In each joint of a six-axis robot one pin stops the motor when power fails. It rides in a sliding plate 3.04 mm thick, in a reamed 5 mm hole. A toothed wheel 1.9 mm thick turns above it.

With the brake released, the wheel's underside is 4.3 mm above the plate's top, and the pin must stay at least 0.5 mm clear of it. To brake, the plate rises by 2.8 mm, and the pin must then cover the tooth's full thickness. Under the plate 2.4 mm is free.

A tooth strikes the pin with up to 0.25 J. After that a slip clutch limits the push to 141 N. The wheel is steel. The pin must not work loose or sink into the plate over years of stops. Make 6,000 a year.

Blows from a steel tooth call for a hard skin on a tough core. The pin is 16MnCr5, cold headed, case-hardened to 58 HRC and ground to its press fit.

Its reach follows from the travel. To cover the tooth, the full shank must stand out by 4.3 + 1.9 − 2.8 = 3.4 mm. With the 0.2 mm chamfer on its end inside that reach, it would cover only 1.7 mm of the tooth. So the chamfer comes on top, and the pin stands out by 3.6 mm; released it clears the wheel by 0.7 mm. With the plate's thickness, the shank is 6.64 mm long.

A head of 7 mm, 0.8 mm high, lies against the plate's underside, within the free 2.4 mm. It sets how far the pin stands out and keeps it from being pushed through.

The shank is ground to 5.03 mm for the reamed hole. At 141 N, acting 2.45 mm above the plate, it bends with 345 / 12.5 = 28 MPa. The peak of the blow itself has to be tested.

CAD program (CadQuery, mm):

```python
"""Stop pin."""

import cadquery as cq

PRESS = 0.03  # the ground shank's oversize in its reamed hole, on the diameter
ENGAGING_PLATE = 3.04
PIN_HEAD_RIM = 1
PIN_HEAD_HEIGHT = 0.8
STOP_PIN_D, STOP_PIN_OUT = 5, 3.6  # 3.4 to cover the tooth, and 0.2 for the chamfer on the end


def pin_profile(d, length):
    """A headed pin that is pressed in up to its head."""
    r, head = (d + PRESS) / 2, d / 2 + PIN_HEAD_RIM
    return [(0, -length), (r - 0.2, -length), (r, 0.2 - length), (r, 0), (head, 0), (head, PIN_HEAD_HEIGHT), (0, PIN_HEAD_HEIGHT)]


def headed_pin(profile):
    return cq.Workplane("XZ").polyline(profile).close().revolve(360, (0, 0, 0), (0, 1, 0))


STOP_PIN_LENGTH = ENGAGING_PLATE + STOP_PIN_OUT


def make_stop_pin():
    """Hardened and ground; its head lies under the sliding plate, and sets how far it stands out.
    Drawn upside down: z = 0 is the plate's underside, the head is above it and the shank points down."""
    return headed_pin(pin_profile(STOP_PIN_D, STOP_PIN_LENGTH))


result = make_stop_pin()
```
